Under a transporter, a 19 mm stay plate ties the feet of two suspension posts to a bulkhead, and this ledge gives the stay something to bolt up against. Measured from the bogie's upright axis, the bulkhead's face is at 520 mm; the stay's four M16 x 40 screws, class 10.9, stand 485 mm out at 48 and 144 mm to either side, and come up through the stay and a 1.9 mm shim to the ledge's underside, 386 mm above the floor. The stay brings up to 55 kN in any level direction; when the bogie is lifted in, its carrier passes the ledge with a notch 370 mm wide that starts 420 mm out and has 40 mm corner radii. We need 144 a year, for a welded frame that can't be machined.

The ledge is a flat bar of S355, 350 x 70 x 19.05 mm, laser-cut and welded to the bulkhead along its long edge.

Thickness follows from the screws. Stay and shim use 21 mm of the 40, which leaves 19 mm of thread, or 1.2 diameters. Four screws at about 110 kN each clamp with 440 kN, so a friction of 0.125 holds the 55 kN.

The stay's middle lies about 21 mm below the ledge's. That offset bends the welded edge with 1.15 kN m; over 350 x 19² / 6 this is 54 MPa, and direct pull adds 8.

A length of 350 leaves 10 mm to each side of the carrier's notch, and the 70 mm depth puts the screw row midway between the free edge and the weld. The holes are cut small and tapped once the ledge is welded in, so welding can't distort the threads.

The model, in OpenSCAD:

```openscad
// Stay ledge.

$fn = 96;

flange_t = 19.05;
well = 520;
ledge_size = [350, 70];
stay_screws = [for (x = [-144, -48, 48, 144]) [x, well - ledge_size[1] / 2]];

// A rectangle between two pairs of coordinates.
module patch(us, vs) {
    translate([min(us), min(vs)])
        square([abs(us[1] - us[0]), abs(vs[1] - vs[0])]);
}

// Round holes in a sketch.
module holes(points, d) {
    for (p = points)
        translate(p)
            circle(d = d);
}

module ledge() {
    linear_extrude(height = flange_t)
        difference() {
            patch([-ledge_size[0] / 2, ledge_size[0] / 2], [well - ledge_size[1], well]);
            holes(stay_screws, 16);
        }
}

ledge();
```
